The sensor box on top of a driverless truck needs a lid, which also carries the navigation scanner and two radio antennas.

Datum: the box's rear face, x forward, y from the middle.
- Box outline: 264 wide to x = 117, then narrowing to 170 at x = 154.
- Tapped M5 posts at (9, ±123), (131, ±100) and (145, 0).
- Scanner: 100 diameter, 1 kg, centred at x = 81. It has three M4 threads, 10 deep, on radius 38, the first straight ahead, for M4 x 12 screws from below. It looks all round from 38 above the lid. Its lead leaves underneath.
- Antennas: M8 stems with 13 mm nuts; rods 114 tall and at most 9 thick in the scanner's view. They should stand far apart and leave the views ahead and behind free.
- 120 a year, indoors.

Everything on this lid is screwed to a flat face, so it stays a flat plate, laser-cut from S235 to the box's outline. Folded edges would stiffen it, but the five posts already support it all round.

It is 4 mm thick. That leaves 8 mm of each M4 x 12 screw in the scanner's 10 mm threads, so the screws hold well and never bottom.

The antennas are the real choice. They reach as high as the scanner's window, so they will hide something wherever they stand. I put them abreast of the scanner, 103 each side of the middle. There each rod hides at most 9 / 103 rad, about 5°, to the side, and the views ahead and behind stay free. They are 206 apart, with room for their nuts inside the wall.

A 16 mm hole under the scanner, 20 behind its axis, takes the lead, so no cable is exposed.

The part in build123d (millimetres):

```python
"""Head lid. The box's rear face, the brief's datum, lies at x = 64 here; the lid's underside is z = 0."""

import math
from build123d import *

HEAD_PLATE = 4
HEAD_T = 3
HEAD = [(64, 132), (181, 132), (218, 85)]
HEAD_POSTS = [*[(x, s * y) for x, y in ((73, 123), (195, 100)) for s in (-1, 1)], (209, 0)]
LIDAR_X = 145
LIDAR_LEAD_X = 125
ANTENNA_AT = (145, 103)
CLEAR = {3: 3.4, 4: 4.5, 5: 5.5, 6: 6.6, 8: 9, 10: 11, 12: 13.5, 16: 17.5}
SIDES = (-1, 1)  # right, left
CUT = Mode.SUBTRACT


def polar(r, *angles):
    return [(r * math.cos(math.radians(a)), r * math.sin(math.radians(a))) for a in angles]


def both_flanks(half):
    """The corners (x, y) of one half of a plan, followed by their mirror image."""
    return [*half, *[(c[0], -c[1], *c[2:]) for c in reversed(half)]]


def outline(*corners):
    """A closed outline; a third number rounds that corner."""
    with BuildSketch() as sketch:
        Polygon(*[c[:2] for c in corners], align=None)
        for x, y, radius in (c for c in corners if len(c) == 3):
            fillet(sketch.vertices().sort_by_distance((x, y, 0))[0], radius)
    return sketch.sketch


def pad(sketch, height, plane=Plane.XY, mode=Mode.ADD):
    """Extrudes a sketch from a plane."""
    extrude(plane * sketch, amount=height, dir=plane.z_dir, mode=mode)


def boss(d, z0, z1, points=((0, 0),), plane=Plane.XY, mode=Mode.ADD):
    """Cylinders between two heights over a plane."""
    with BuildSketch() as sketch:
        with Locations(*points):
            Circle(d / 2)
    pad(sketch.sketch, z1 - z0, plane.offset(z0), mode)


def bore(d, z0, z1, points=((0, 0),), plane=Plane.XY):
    boss(d, z0, z1, points, plane, CUT)


def head_plan():
    return outline(*both_flanks([HEAD[0], *[(*c, 2 * HEAD_T + 4) for c in HEAD[1:]]]))


LIDAR_SCREWS = polar(38, 0, 120, 240)

with BuildPart() as part:
    pad(head_plan(), HEAD_PLATE)
    bore(CLEAR[5], 0, HEAD_PLATE, HEAD_POSTS)
    bore(CLEAR[4], 0, HEAD_PLATE, [(LIDAR_X + x, y) for x, y in LIDAR_SCREWS])
    bore(16, 0, HEAD_PLATE, [(LIDAR_LEAD_X, 0)])
    bore(8.2, 0, HEAD_PLATE, [(ANTENNA_AT[0], s * ANTENNA_AT[1]) for s in SIDES])

result = part.part
```
